A small stepper moves a telescope's camera along the tube to focus it. Design the plate that carries the motor on top of the focuser. The focus must repeat to 10 µm, so the plate may not give.

All from the focuser's axis:
- Focuser flange: 124 mm outside, 62 mm bore, four M6 screws on 54.5 mm radius at 45°.
- Motor: NEMA 17, pilot 22 mm across and 2 mm high, four M3 holes at ±15.5 mm. Its lead screw runs down through the plate.
- A coil spring, 27 mm outside and 23 mm inside, presses up on the plate's underside with 40 N.
- Peak thrust of the screw: 150 N.
- The plate lies in the telescope's beam, so it may not stand out past the flange.
- Quantity: one.

The plate spans the 62 mm bore with the screw's thrust in its middle. At 5 mm in aluminium 6061, held at the bore's edge, it bends by about 3.6 µm under 150 N. At 3 mm it would be 17 µm, more than the whole focus allowance.

It is a disc of 124 mm, flush with the flange, so it blocks no more light. The centre hole is 22.2 mm. It locates the motor's pilot, and leaves the spring, 23 mm inside, its full seat round the hole.

Four 6.6 mm holes let the M6 screws clamp plate and flange together. Four 3.4 mm holes take the motor's M3 screws from below, where their heads lie between the spring and the bore's wall. Everything is a through cut in flat plate, so it comes off the laser with only the small holes drilled in a jig. Black anodising keeps it from reflecting.

CAD program (build123d, mm):

```python
"""Focus motor plate."""

import math
from build123d import *

SPIDER_HUB_D = 124
FOCUS_BOLT_R = 54.5
FOCUS_PLATE_T = 5
CLEAR = {3: 3.4, 4: 4.5, 5: 5.5, 6: 6.6, 8: 9, 10: 11, 12: 13.5, 16: 17.5, 20: 22, 24: 26}
DOWN = (Align.CENTER, Align.CENTER, Align.MAX)


def sin(degrees):
    return math.sin(math.radians(degrees))


def tan(degrees):
    return math.tan(math.radians(degrees))


def ring_of(r, count, z=0, start=0):
    return [Rot(0, 0, start + 360 * k / count) * Pos(r, 0, z) for k in range(count)]


def spots(points, z=0):
    return [Pos(x, y, z) for x, y in points]


def outline(corners):
    """A face through corners (x, y), or (x, y, radius); a negative radius is a chamfer."""
    points, edges, ends = [Vector(*c[:2]) for c in corners], [], []
    for k, corner in enumerate(corners):
        here, size = points[k], corner[2] if len(corner) > 2 else 0
        back, on = (points[k - 1] - here).normalized(), (points[(k + 1) % len(points)] - here).normalized()
        half = back.get_angle(on) / 2
        reach = size / tan(half) if size > 0 else -size
        ends.append((here + back * reach, here + on * reach, size > 0 and here + (back + on).normalized() * (size / sin(half) - size)))
    for k, (start, end, middle) in enumerate(ends):
        if (start - ends[k - 1][1]).length > 1e-6:
            edges.append(Edge.make_line(ends[k - 1][1], start))
        if (end - start).length > 1e-6:
            edges.append(Edge.make_three_point_arc(start, middle, end) if middle else Edge.make_line(start, end))
    return Face(Wire(edges))


def turn(corners, arc=360, mode=Mode.ADD):
    """Revolves a section of corners (r, z) about Z."""
    revolve(Plane.XZ * outline(corners), Axis.Z, arc, mode=mode)


def annulus(inner, outer, t, z=0, arc=360, mode=Mode.ADD):
    turn([(inner, z), (outer, z), (outer, z + t), (inner, z + t)], arc, mode)


def drill(places, d, depth):
    with Locations(*places):
        Cylinder(d / 2, depth, align=DOWN, mode=Mode.SUBTRACT)


STEPPER_FIX = [(x, y) for x in (-15.5, 15.5) for y in (-15.5, 15.5)]  # NEMA 17

with BuildPart() as p:
    annulus(11.1, SPIDER_HUB_D / 2, FOCUS_PLATE_T)
    drill(ring_of(FOCUS_BOLT_R, 4, FOCUS_PLATE_T, 45), CLEAR[6], FOCUS_PLATE_T)
    drill(spots(STEPPER_FIX, FOCUS_PLATE_T), CLEAR[3], FOCUS_PLATE_T)

result = p.part
```
